Above a robot's two slide-out batteries, the upper back needs a cover that carries the stop button and lets out warm air from the computers. With the waist centre as datum (X left, Y back, Z up), it is screwed to the rear edges of the torso's side plates at Y 92: M3 threads at X ±116, Z 288 and 345. The batteries slide out below Z 268. The button is centred at X 0, Z 330 and fits the standard 22 mm panel hole; its nut, 29 mm across, clamps a panel 4.5 mm thick, and people will slap it. The air needs at least 1,800 mm² of openings that keep fingers out. 200 a year, indoors.

The cover is a tray, 246 by 113 mm and 24 mm deep, sintered from PA12 and painted black. Printing suits 200 a year, and lets the wall change thickness wherever the button needs it.

Its lower edge is at Z 272, so the batteries slide out under it. The wall is 2.5 mm; round the button a disc 46 mm across brings it to the 4.5 mm that the nut clamps, and spreads a slap into the tray. The hole is 22.3 mm. An emergency stop needs a yellow background (ISO 13850), which the black paint wouldn't give, so a field 60 mm across round the hole is painted yellow.

Eight upright slots, four on each side of the button, are 5 mm wide and 55 mm long. Together they open about 2,150 mm², and they are too narrow for a finger.

Four bosses run from the back wall down to the side plates. The screw heads sit deep inside them on 2.5 mm of plastic, so the screws can be short and nothing stands proud. The usual 3.3 mm holes would be too tight: they allow 0.3 mm over the 232 mm between left and right, where sintered PA12 can be 0.7 mm out. So the holes are 4 mm and their counterbores 6.5 mm, which allows 1 mm. Outer edges are rounded by 12 mm, since people reach here in a hurry.

The model, in build123d:

```python
"""Back cover."""

import math
from dataclasses import dataclass, replace
from build123d import *

BACK = (0, 1, 0)
CLEARANCE = {2: 2.2, 2.5: 2.8, 3: 3.3, 4: 4.4, 5: 5.5, 6: 6.6, 8: 8.5, 10: 10.5}
COARSE_CLEARANCE = {3: 4}  # wider than ISO 273, for screws that stand far apart in a printed piece
HEAD_D = {2: 3.8, 2.5: 4.5, 3: 5.5, 4: 7, 5: 8.5, 6: 10, 8: 13}  # ISO 4762
SUNK_HEAD = 2.24  # ISO 10642, times the thread


@dataclass(frozen=True)
class Screws:
    """Like screws: their heads bear at the seats and look along out, and they pass through grip before their thread begins.

    Every thread in metal gets medium thread locker.
    """

    size: float
    length: float
    out: tuple
    seats: tuple
    grip: float
    sunk: bool = False
    coarse: bool = False

    @property
    def piece(self):
        return f"{'Countersunk' if self.sunk else 'Cap'} screw M{self.size:g}x{self.length:g}"

    def on(self, plane):
        seats = tuple(tuple(plane.from_local_coords(s)) for s in self.seats)
        return replace(self, seats=seats, out=tuple(plane.from_local_coords(self.out) - plane.origin))


TORSO_Y = (-70, 92)
BACK_SCREWS = Screws(3, 8, BACK, tuple((k * 116, TORSO_Y[1] + 2.5, z) for k in (1, -1) for z in (288, 345)), 2.5, coarse=True)
STOP_Y, STOP_Z = 116, 330


def disc(d, *spots):
    with BuildSketch() as sketch:
        with Locations(*(spots or [(0, 0)])):
            Circle(d / 2)
    return sketch.sketch


def block(u0, u1, v0, v1, r=0):
    return outline((u0, v0, r), (u1, v0, r), (u1, v1, r), (u0, v1, r))


def outline(*corners, bevel=False):
    """A polygon; a corner's third number is its radius, or its chamfer."""
    ends = []
    for k, corner in enumerate(corners):
        here, size = Vector(corner[:2]), corner[2] if len(corner) > 2 else 0
        back, on = ((Vector(corners[i % len(corners)][:2]) - here).normalized() for i in (k - 1, k + 1))
        reach = size if bevel else size / math.tan(math.radians(back.get_angle(on)) / 2)
        ends.append((here + back * reach, here + on * reach, -back))
    with BuildSketch() as sketch:
        with BuildLine():
            for (a, b, way), (c, _, _) in zip(ends, ends[1:] + ends[:1]):
                if (b - a).length > 1e-6:
                    Line(a, b) if bevel else TangentArc(a, b, tangent=way)
                if (c - b).length > 1e-6:
                    Line(b, c)
        make_face()
    return sketch.sketch


def belt(*wheels):
    """The outline of a belt that runs anticlockwise round circles (u, v, r); a negative radius presses it in."""
    spans = []
    for (u0, v0, r0), (u1, v1, r1) in zip(wheels, wheels[1:] + wheels[:1]):
        angle = math.atan2(v1 - v0, u1 - u0) - math.asin((r1 - r0) / math.hypot(u1 - u0, v1 - v0))
        out = Vector(math.sin(angle), -math.cos(angle))
        spans.append((Vector(u0, v0) + out * r0, Vector(u1, v1) + out * r1))
    with BuildSketch() as sketch:
        with BuildLine():
            for (a, b), (c, _) in zip(spans, spans[1:] + spans[:1]):
                Line(a, b)
                if (c - b).length > 1e-6:
                    TangentArc(b, c, tangent=b - a)
        make_face()
    return sketch.sketch


def slot(a, b, width):
    return belt((*a, width / 2), (*b, width / 2))


SKETCH_PLANES = {"x": Plane.YZ, "y": Plane.XZ, "z": Plane.XY}


def pad(along, a, b, sketch, mode=Mode.ADD):
    """Extrudes a sketch from a to b along an axis (the sketch is in the other two, in their order) or along a plane's normal."""
    plane = SKETCH_PLANES[along] if isinstance(along, str) else along
    way = -plane.z_dir if isinstance(along, str) and along == "y" else plane.z_dir
    return extrude(Pos(way * a) * (plane * sketch), amount=b - a, dir=way, mode=mode)


def cut(along, a, b, sketch):
    return pad(along, a, b, sketch, Mode.SUBTRACT)


def turned(*profile, at=Plane.XY, mode=Mode.ADD):
    """Revolves a profile of (diameter, z, chamfer) about the plane's normal."""
    sketch = outline(*((p[0] / 2, *p[1:]) for p in profile), bevel=True)
    return revolve(at * (Plane.XZ * sketch), Axis(at.origin, at.z_dir), mode=mode)


def at_seats(screws, *profile, mode=Mode.SUBTRACT):
    tool = turned(*profile, mode=Mode.PRIVATE)
    return add([Plane(origin=s, z_dir=screws.out) * tool for s in screws.seats], mode=mode)


def clear(screws, above=8, through=None):
    """Clearance holes, countersunk or counterbored from above."""
    d, low = (COARSE_CLEARANCE if screws.coarse else CLEARANCE)[screws.size], -(through or screws.grip) - 0.4
    if screws.sunk:
        head = SUNK_HEAD * screws.size
        at_seats(screws, (0, low), (d, low), (d, (d - head) / 2), (head + 0.8, 0.4), (0, 0.4))
    elif above:
        head = HEAD_D[screws.size] + d - screws.size  # the head can shift as far as the thread
        at_seats(screws, (0, low), (d, low), (d, 0), (head, 0), (head, above), (0, above))
    else:
        at_seats(screws, (0, low), (d, low), (d, 0.4), (0, 0.4))


def hollow(outer, room, *screw_sets, reach=80):
    """A shell: the outer body less its room, with a counterbored boss down to the frame at each screw."""
    posts = [Solid.make_cylinder(5, reach, Plane(origin=Vector(s) - Vector(k.out) * k.grip, z_dir=k.out)) for k in screw_sets for s in k.seats]
    add(outer)
    add(room.cut(*posts) if posts else room, mode=Mode.SUBTRACT)
    for screws in screw_sets:
        clear(screws, above=reach)


def edges_at(part, axis, *levels):
    """The outer edges of the flat faces at these levels."""
    faces = [f for f in part.faces().filter_by(axis) if any(abs(f.center().dot(axis.direction) - level) < 1e-3 for level in levels)]
    return [e for f in faces for e in f.outer_wire().edges()]


def tray(wall):
    with BuildPart() as solid:
        pad("y", TORSO_Y[1] - wall, STOP_Y - wall, block(wall - 123, 123 - wall, 272 + wall, 385 - wall, 16 - wall))
        fillet(edges_at(solid, Axis.Y, STOP_Y - wall), 12 - wall)
    return solid.part

with BuildPart() as part:
    hollow(tray(0), tray(2.5), BACK_SCREWS)
    pad("y", STOP_Y - 3.5, STOP_Y + 1, disc(46, (0, STOP_Z)))  # painted yellow, with the wall round it, to 60 across
    cut("y", STOP_Y - 10, STOP_Y + 2, disc(22.3, (0, STOP_Z)))  # IEC 60947-5-1 panel hole
    for x in (-90, -78, -66, -54, 54, 66, 78, 90):
        cut("y", 100, 130, slot((x, 302), (x, 352), 5))

result = part.part
```
